A gear turns at 32 rpm on a fixed 25 mm pin between two welded plates, nominally 39 mm apart, and a ring at each end must space it, take its light side thrust and keep the bearing's grease in. The gear is 34 mm long over its hub faces, which are 52 mm across; its 42 mm bore is open for 2 mm at each end before the needle bearing begins. A bought shim, 25 × 35 mm and 1 to 3 mm thick, goes between one ring and its plate to leave 0.2 to 0.7 mm of float. Both rings should be alike: four in each machine, 1,600 a year.

The ring rubs on a hardened gear with little grease, so it is phosphor bronze, turned from cored bar and parted off.

The plates leave 5 mm beyond the gear's length. Two flanges of 1.7 mm take 3.4 of it. A 2 mm shim lies in a 0.8 mm recess and adds 1.2, so 0.4 mm of float remains. Thinner or thicker shims make up for the welding. The recess is 35.3 mm across and holds the shim centred while the pin is pushed in. Both rings have it, so they cannot be mixed up.

A spigot, 41.8 mm across and 1.8 mm long, enters the gear's bore. It keeps the ring in line for the pin, closes the bore against loss of grease and stops 0.2 mm short of the bearing. The flange is 48 mm across, so it bears on the hub and stays inside its edge. The bore is 25.2 mm and runs free on the pin.

CAD program (build123d, mm):

```python
"""Idler spacer."""

from build123d import *

PLATE = 10
INNER_X = 26
MIDDLE_X = 130
OUTER_X = 271
WHEEL_W = 90
WHEEL_GAP = 2
CORE_BOSS = 7
CORE_HOLE = 50
WHEEL_BEARING = (40, 80, 28)  # BS2-2208-2RS, spherical rollers: C0 90 kN against 42 kN beside the gear, at peak torque with a whole side's load on one wheel
IDLER_BEARING = (25, 42, 30)  # NA 6905 needle bearing: C0 59 kN against 19 kN at peak torque
BEARING_Z, BEARING_SPAN = 8, 21  # first bearing from the core's mouth; room between the two
SPACER_PLAY, PILOT_PLAY, END_FLOAT = 0.2, 0.6, 0.6  # SPACER_PLAY: on diameter, between this ring and its pin and between its spigot and the gear's bore
SLEEVE_BORE, SLEEVE_RIB, SPACER_FLANGE, SPACER_NECK = 73, 4, 5, 54
SHIM, SHIM_RECESS, WHEEL_SHIM, IDLER_SHIM = 2, 0.8, (40, 50), (25, 35)
FREE_X, DRIVEN_X = MIDDLE_X - WHEEL_GAP, MIDDLE_X + PLATE + WHEEL_GAP  # the wheels' mouths
BEARING_FLOOR = BEARING_Z + 2 * WHEEL_BEARING[2] + BEARING_SPAN
SPACER_D = CORE_HOLE - PILOT_PLAY
SHORT_SPACER = FREE_X - BEARING_FLOOR - INNER_X - PLATE - END_FLOAT
LONG_SPACER = OUTER_X - END_FLOAT - DRIVEN_X - BEARING_FLOOR
GEAR_W = 30
GEAR_PILOT = 2
IDLER_HUB = 2
IDLER_SPACER_D = 48
IDLER_SPIGOT = 1.8
WASHER_D = 45
WASHER_T = 4
GEAR_X = DRIVEN_X + WHEEL_W + CORE_BOSS - GEAR_PILOT
IDLER_SPACER = OUTER_X - END_FLOAT / 2 - GEAR_X - GEAR_W - IDLER_HUB
CLEAR = {4: 4.5, 5: 5.5, 6: 6.6, 8: 9, 12: 13.5}


def outline(points, plane=Plane.XY):
    with BuildSketch(plane) as sketch:
        turn = sum(a[0] * b[1] - a[1] * b[0] for a, b in zip(points, [*points[1:], points[0]]))
        Polygon(*(points if turn > 0 else points[::-1]), align=None)
    return sketch.sketch


def corners(profile):
    """(r, z) points of a half section that is given as (diameter, z) or (diameter, z, chamfer)."""
    points, out = [Vector(p[0] / 2, p[1]) for p in profile], []
    for k, (p, here) in enumerate(zip(profile, points)):
        ends = [here + (points[n % len(points)] - here).normalized() * p[2] for n in (k - 1, k + 1)] if len(p) > 2 else [here]
        out += [(round(e.X, 4), round(e.Y, 4)) for e in ends]
    return out


def turned(profile, mode=Mode.ADD):
    revolve(outline(corners(profile), Plane.XZ), Axis.Z, mode=mode)


def tube(bore, outside, length, edge=0.3):
    return [(bore, 0, edge), (outside, 0, edge), (outside, length, edge), (bore, length, edge)]


def flanged(bore, neck, flange, thick, length, edge=0.3):
    return [(bore, 0, edge), (flange, 0, edge), (flange, thick, edge), (neck, thick), (neck, length, edge), (bore, length, edge)]


def recessed(profile, shim, z):
    """Sinks the seat of a shim into a ring's end at height z."""
    d, floor = shim[1] + 0.3, z - SHIM_RECESS if z else SHIM_RECESS
    seat = [(d, z), (d, floor), (profile[0][0], floor, 0.2)]
    return [*profile[:-1], *seat] if z else [*seat[::-1], *profile[1:]]


MOUTH_SPACER = WHEEL_GAP + BEARING_Z - SHIM + SHIM_RECESS
SPACER_BORE, RIB_Z = WHEEL_BEARING[0] + SPACER_PLAY, ((BEARING_SPAN - SLEEVE_RIB) / 2, (BEARING_SPAN + SLEEVE_RIB) / 2)
RINGS = {"short spacer": tube(SPACER_BORE, SPACER_D, SHORT_SPACER),
         "long spacer": tube(SPACER_BORE, SPACER_D, LONG_SPACER),
         "bearing spacer": tube(SPACER_BORE, SPACER_D, BEARING_SPAN),
         "mouth spacer": recessed(flanged(SPACER_BORE, SPACER_NECK, WHEEL_BEARING[1] - PILOT_PLAY, SPACER_FLANGE, MOUTH_SPACER), WHEEL_SHIM, MOUTH_SPACER),
         "bearing sleeve": [*tube(SLEEVE_BORE, WHEEL_BEARING[1] - SPACER_PLAY, BEARING_SPAN), (SLEEVE_BORE, RIB_Z[1]), (CORE_HOLE, RIB_Z[1], 0.5), (CORE_HOLE, RIB_Z[0], 0.5), (SLEEVE_BORE, RIB_Z[0])],
         "idler spacer": recessed(flanged(IDLER_BEARING[0] + SPACER_PLAY, IDLER_BEARING[1] - SPACER_PLAY, IDLER_SPACER_D, IDLER_SPACER, IDLER_SPACER + IDLER_SPIGOT, 0.2), IDLER_SHIM, 0),
         "pinion washer": tube(CLEAR[8], WASHER_D, WASHER_T)}
profile = RINGS["idler spacer"]

with BuildPart() as part:
    turned(profile)

result = part.part
```
